A drone's data radio, 46 x 38 x 9 mm, 35 g and giving off up to 8 W, needs a seat above the power board. Four standoffs with M3 threads rise from the board on a 52 x 50 mm rectangle, and the radio sits centred between them, stuck down with tape. Allow for shocks of ten times its weight inside a closed hull; 120 a year.

A flat plate across the four standoffs is all the radio needs. I cut it by laser from 1 mm 5052 sheet, which also spreads some of the radio's 8 W.

At ten times its weight the radio presses with 3.4 N. Taken at the middle of a 52 mm span, that is 45 N mm on a section modulus of 59 × 1² / 6 = 9.8 mm³, or under 5 MPa. Thicker sheet would only add mass.

The plate measures 61 x 59 mm, so each hole's centre is 4.5 mm from the edges and a screw head of 5.7 mm sits fully on metal. The 3.4 mm holes allow for standoffs that lean a little. Corners are rounded to 4 mm, and the plate is tumbled after cutting to blunt its edges all round, so that they don't cut the leads beside them. The plate weighs about 10 g.

The part in FreeCAD (millimetres):

```python
"""Radio shelf."""

import FreeCAD as App
import Part
from FreeCAD import Vector

BOARD_HOLES = (26, 25)
SHEET_T = 1
M3_CLEAR = 3.4


def block(x0, x1, y0, y1, z0, z1, r):
    """A box with its upright edges rounded."""
    box = Part.makeBox(x1 - x0, y1 - y0, z1 - z0, Vector(x0, y0, z0))
    upright = [e for e in box.Edges if e.BoundBox.ZLength > (z1 - z0) / 2]
    return box.makeFillet(r, upright)


BOARD_SPOTS = [(sx * BOARD_HOLES[0], sy * BOARD_HOLES[1]) for sx in (-1, 1) for sy in (-1, 1)]

shelf = block(-BOARD_HOLES[0] - 4.5, BOARD_HOLES[0] + 4.5, -BOARD_HOLES[1] - 4.5, BOARD_HOLES[1] + 4.5, 0, SHEET_T, r=4)
shelf = shelf.cut([Part.makeCylinder(M3_CLEAR / 2, SHEET_T + 2, Vector(x, y, -1)) for x, y in BOARD_SPOTS])

result = shelf
Part.show(result)
```
